A robot's gripper holds two packs in line. Two parallel beams hang from its tool plate and carry everything else. Design the beam, one piece for both sides; 400 a year.

x runs along the beam from the tool plate's middle.
- The plate reaches to x = ±95. M8 screws come down through it at ±58.
- Four cross frames hang below at x = ±96 and ±396. Each has an M8 tap in its top edge under the beam and pulls down with up to 200 N.
- A valve block hangs at x = 0 on an M6 screw from below.
- Covers lie on top, with M5 screws at −271, −186, 221 and 306.
- A hose clamp stands on top, with M6 screws at 341 and 379.
- A terminal box sits on one side face, with M6 screws at −85 and 20, 7.5 mm below the top.
- The ends may sag 1 mm. Weight comes off the payload.

Everything attaches to flat faces, so a solid flat bar is enough: 40 × 25 mm 6061-T6, sawn to 820 mm, which leaves 14 mm beyond the outer frames' screws. It weighs about 2.2 kg; steel would weigh nearly three times that.

With one side loaded, the moment at the M8 taps is 200 × 0.338 + 200 × 0.038 = 75 N m. The section there, less the tapped hole, sees 23 MPa. The end sags about 0.8 mm, so sag, not strength, sets the height.

The frames' screws pass down through 9 mm holes. Their heads sink into 15 mm counterbores, 9 mm deep, because the tool plate and the covers need a clear top. The M8 and the middle M6 threads go right through; the others are blind.

Every beam gets all the holes, though the clamp and the box need theirs on one side only. That keeps one part number and one drilling jig.

CAD program (build123d, mm):

```python
"""Rail."""

from collections import namedtuple
from build123d import *

X, Y, Z = Vector(1, 0, 0), Vector(0, 1, 0), Vector(0, 0, 1)
SIDES = (-1, 1)  # toward either end of the beam
PITCH = {3: 0.5, 4: 0.7, 5: 0.8, 6: 1, 8: 1.25, 10: 1.5, 12: 1.75, 16: 2, 18: 1.5, 20: 2.5}  # ISO 261 coarse, and M18 fine
Drilling = namedtuple("Drilling", "at out d depth kind", defaults=["drill"])
Clamp = namedtuple("Clamp", "bore height span")


def facing(at, out):
    out = Vector(out)
    return Location(Plane(at, x_dir=X if abs(out.Z) > 0.999 else Z.cross(out), z_dir=out))


def spot(place, *at):
    return (place * Pos(*at)).position


def way(place, *along):
    return spot(place, *along) - place.position


def corners(x, y):
    return [(x, y), (-x, y), (-x, -y), (x, -y)]


def pattern(at, out, points, *hole):
    return [Drilling(spot(facing(at, out), u, v), Vector(out), *hole) for u, v in points]


def clamp_place(at, out, along):
    return Location(Plane(at, x_dir=along, z_dir=out))


def clamp_holes(place, clamp, depth=12, kind="tap"):
    return [Drilling(spot(place, 0, s * clamp.span / 2), way(place, Z), 6, depth, kind) for s in SIDES]


LOOP_CLAMP = Clamp(23, 56, 38)
ZONE_PITCH = 492
RAIL_Y = 85
RAIL_WIDE = 40
RAIL_HIGH = 25
RAIL_LONG = 820
TOOL_PLATE_POINTS = corners(58, RAIL_Y)
CROSS_X = 150
HOOD_SCREW_X, BOX_SCREW_X, BOX_SCREW_DOWN = (-25, 60), (-85, 20), 7.5
RAIL_CLAMP = clamp_place(X * 360, Z, -Y)
RAIL_CROSS_X = [z * ZONE_PITCH / 2 + s * CROSS_X for z in SIDES for s in SIDES]
RAIL_HOLES = [*pattern(Vector(), Z, [(x, 0) for x in RAIL_CROSS_X], 15, 9), *pattern(-Z * 9, Z, [(x, 0) for x in RAIL_CROSS_X], 9, RAIL_HIGH - 9),
              *pattern(Vector(), Z, [(x, 0) for x, _ in TOOL_PLATE_POINTS[:2]], 8, RAIL_HIGH, "through"), Drilling(Vector(), Z, 6, RAIL_HIGH, "through"),
              *pattern(Vector(), Z, [(z * ZONE_PITCH / 2 + x, 0) for z in SIDES for x in HOOD_SCREW_X], 5, 12, "tap"), *clamp_holes(RAIL_CLAMP, LOOP_CLAMP)]
RAIL_JIG_HOLES = [Drilling(Vector(x, -RAIL_WIDE / 2, -BOX_SCREW_DOWN), -Y, 6, 14, "tap") for x in BOX_SCREW_X]


def block(x0, x1, y0, y1, z0, z1, mode=Mode.ADD):
    add(Pos(x0, y0, z0) * Solid.make_box(x1 - x0, y1 - y0, z1 - z0), mode=mode)


def cutter(at, out, points):
    return facing(at, out) * Solid.revolve(Plane.XZ * Face(Wire.make_polygon(list(dict.fromkeys([(0, points[0][1]), *points, (0, points[-1][1])])))), 360, Axis.Z)


def drilled_depth(hole):
    return hole.depth + 2 * PITCH[hole.d] if hole.kind == "tap" else hole.depth


def drill(holes):
    tools = []
    for h in holes:
        points = [(h.d / 2, 0), (h.d / 2, -h.depth)]
        if h.kind == "tap":
            points += [((h.d - PITCH[h.d]) / 2, z) for z in (-h.depth, -drilled_depth(h))]
        elif h.kind in ("ream", "blind"):
            points.append((0, -h.depth - 0.3 * h.d))
        tools.append(cutter(h.at, h.out, points))
    if tools:
        add(tools, mode=Mode.SUBTRACT)


with BuildPart() as part:
    block(-RAIL_LONG / 2, RAIL_LONG / 2, -RAIL_WIDE / 2, RAIL_WIDE / 2, -RAIL_HIGH, 0)
    drill(RAIL_HOLES + RAIL_JIG_HOLES)

result = part.part
```
